Job: the scrubbing surface of a pool robot's roller, on tile, concrete and liner. The owner changes it by hand without removing the roller.

The roller tube is 56 mm across and 313 long, and takes two brushes side by side. Measured from its axis, it has keys 4 mm wide and 1.3 high at 0°, 180° and 270°. At 90° is a groove with a 5.4 mm mouth, 8.4 mm wide behind lips about 1.7 mm thick, its floor at radius 23.4.

The pool's floor lies 44 mm from the axis. The nearest fixed piece of the robot is 49 mm away. The roller turns both ways at 52 rpm, and its surface should run faster than the robot's 12 m/min so that it scrubs. Peak torque on the roller is 4.7 N m. Chlorinated water, sun between uses. We need 80,000 a year.

Changing it in place rules out a closed sleeve, which would have to slide off the tube's end. This is a mat, moulded curled and split along one line. Both edges turn inward as ribs with 0.8 mm barbs that snap behind the groove's lips. A 1.6 mm gap between them lets the ribs close up as they go in.

TPE is soft enough to scrub a liner, to wrap by hand and to strip from the mould. The bore is 54.8 mm, so the mat sits stretched on the 56 mm tube, and three recesses fit over the keys.

Sixteen rows of fins reach a radius of 44.6 mm as moulded. The stretch lifts them by nearly 0.6, to about 45.2 mm on the tube, 1.2 past the floor, so they bend and wipe. At 52 rpm their tips run at 14.8 m/min, faster than the robot. A fin tapers to 1.4 mm at its tip, and each row is split into four lengths so that they bend separately. Between the rows stand short cross fins, 2 mm lower. Each mat is 156 mm long.

The model, in CadQuery:

```python
"""Brush."""

import cadquery as cq

TUBE_D = 56
TUBE_KEYS = 4
GROOVE_MOUTH = 5.4
GROOVE_FLOOR = 23.4
MAT_GAP = 1.6
BRUSH_R, BRUSH_BASE, BRUSH_LENGTH, FINS = 44.6, 31, 156, 16
FIN_PARTS, CROSS_FINS = 4, 11
BRUSH_BORE = TUBE_D - 1.2  # stretched onto the tube


def both(half):
    """A symmetric outline from its right half."""
    return [*half, *[(-x, y) for x, y in reversed(half) if x]]


part, step = BRUSH_LENGTH / FIN_PARTS, BRUSH_LENGTH / CROSS_FINS
fin = (
    cq.Workplane("XY")
    .polyline([(BRUSH_BASE - 1, -1.2), (BRUSH_R, -0.7), (BRUSH_R, 0.7), (BRUSH_BASE - 1, 1.2)])
    .close()
    .extrude(part - 1.5)
    .val()
)
fins = (
    cq.Workplane("XY")
    .polarArray(0, 180 / FINS, 360, FINS)
    .eachpoint(lambda loc: fin.moved(loc))
)
crosses = (
    cq.Workplane("XY")
    .polarArray((BRUSH_BASE - 1 + BRUSH_R - 2) / 2, 90 + 360 / FINS, 360 / FINS, FINS - 1, fill=False)
    .rect(BRUSH_R - BRUSH_BASE - 1, 7.2)
    .extrude(1.6)
)
neck, barb, floor = GROOVE_MOUTH / 2, GROOVE_MOUTH / 2 + 0.8, GROOVE_FLOOR + 0.2

brush = (
    cq.Workplane("XY")
    .circle(BRUSH_BASE - 0.3)
    .circle(BRUSH_BORE / 2)
    .extrude(BRUSH_LENGTH)
    # root of each fin
    .polarArray(BRUSH_BASE - 0.3, 180 / FINS, 360, FINS)
    .rect(1.6, 3.2)
    .extrude(BRUSH_LENGTH)
)
keys = (
    cq.Workplane("XY")
    .polarArray(TUBE_D / 2, 0, 360, TUBE_KEYS)
    .rect(2.6, 4)
    .extrude(BRUSH_LENGTH)
)
# each edge ends in a barbed rib that is pressed into the tube's groove
rib = (
    cq.Workplane("XY")
    .polyline(both([
        (neck - 0.6, floor),
        (barb, floor + 1.8),
        (barb, floor + 2.5),
        (neck, floor + 2.5),
        (neck, BRUSH_BASE - 1),
    ]))
    .close()
    .extrude(BRUSH_LENGTH)
)
gap = cq.Workplane("XY").center(0, BRUSH_R / 2).rect(MAT_GAP, BRUSH_R).extrude(BRUSH_LENGTH)
brush = brush.cut(keys).union(rib).cut(gap)

for k in range(FIN_PARTS):
    brush = brush.union(fins.translate((0, 0, k * part + 0.75)))
for k in range(CROSS_FINS):
    brush = brush.union(crosses.translate((0, 0, (k + 0.5) * step - 0.8)))

result = brush
```
